- Seals the joint between the steel cylinder of a portable hydraulic tool and the aluminium oil case behind it.
- Datum: the tool's axis. The cylinder offers a flat face from its spigot, 75.94 mm in diameter, out to 97 mm; on one side it is cut off straight, 45 mm from the axis.
- The case's end face is unbroken only between 77 and 84 mm diameter. Beyond that it consists of fins, pads and four screw lobes.
- A drain slot, 6 mm wide and full of oil, crosses the cylinder's face below the axis, centred 19 mm to the side of it. It runs from the spigot out to 45 mm from the axis, past the case's unbroken land. One of the case's pads, 15 mm wide and centred on the slot, faces it and reaches 47 mm below the axis.
- A 4 mm dowel stands out of the cylinder's face and enters the case. It lies 31 mm to the side of the axis and 31 mm above it.
- Three M5 screws inside the case pull the joint together.
- Mineral oil up to 70 °C, close to atmospheric pressure, from any direction as the tool is tipped.
- 3,000 a year.

The joint holds back oil at hardly any pressure between two flat, rigid faces, so a flat gasket is enough. I cut it from 0.5 mm vulcanised fibre, which stands oil, and allow 0.05 mm of squeeze.

- **Bore, 76.2 mm:** it clears the spigot by 0.13 mm all round, so the spigot centres the ring.
- **Outside, 96 mm:** this covers the whole 77 to 84 mm land and stays 0.5 mm inside the cylinder's round edge. Where that is cut straight, the ring overhangs by up to 3 mm, outside the land. A plain circle spares the cutting die the outline of fins and lobes. At the drain slot the land alone can't seal, so there the seal runs round the slot's end, between cylinder and pad: 3 mm of fibre remain outside the slot, and the pad presses on 4.5 mm at either side of it.
- **Dowel hole, 4.4 mm:** 0.2 mm of room all round the dowel. Between this hole and the bore 3.5 mm of fibre remain, 3.1 mm of them on the land, so the hole hardly narrows the seal. Outside it 2 mm remain, which keeps the ring whole in handling.

CAD program (CadQuery, mm):

```python
"""Case gasket. Between cylinder and case. Origin on the tool's axis at the cylinder's face; z points toward the case, x down"""

import cadquery as cq

PUMP_D = 76
GASKET_BORE = PUMP_D + 0.2
GASKET_D = 96
GASKET_T = 0.5
DOWEL_D = 4
DOWEL_PLAY = 0.2
DOWEL_AT = (-31, 31)
GASKET_HOLE_D, GASKET_HOLE_AT = DOWEL_D + 2 * DOWEL_PLAY, (-DOWEL_AT[1], DOWEL_AT[0])


gasket = (
    cq.Workplane("XY")
    .circle(GASKET_D / 2)
    .circle(GASKET_BORE / 2)
    .extrude(GASKET_T)
    .cut(
        cq.Workplane("XY")
        .moveTo(*GASKET_HOLE_AT)
        .circle(GASKET_HOLE_D / 2)
        .extrude(GASKET_T)
    )
)

result = gasket
```
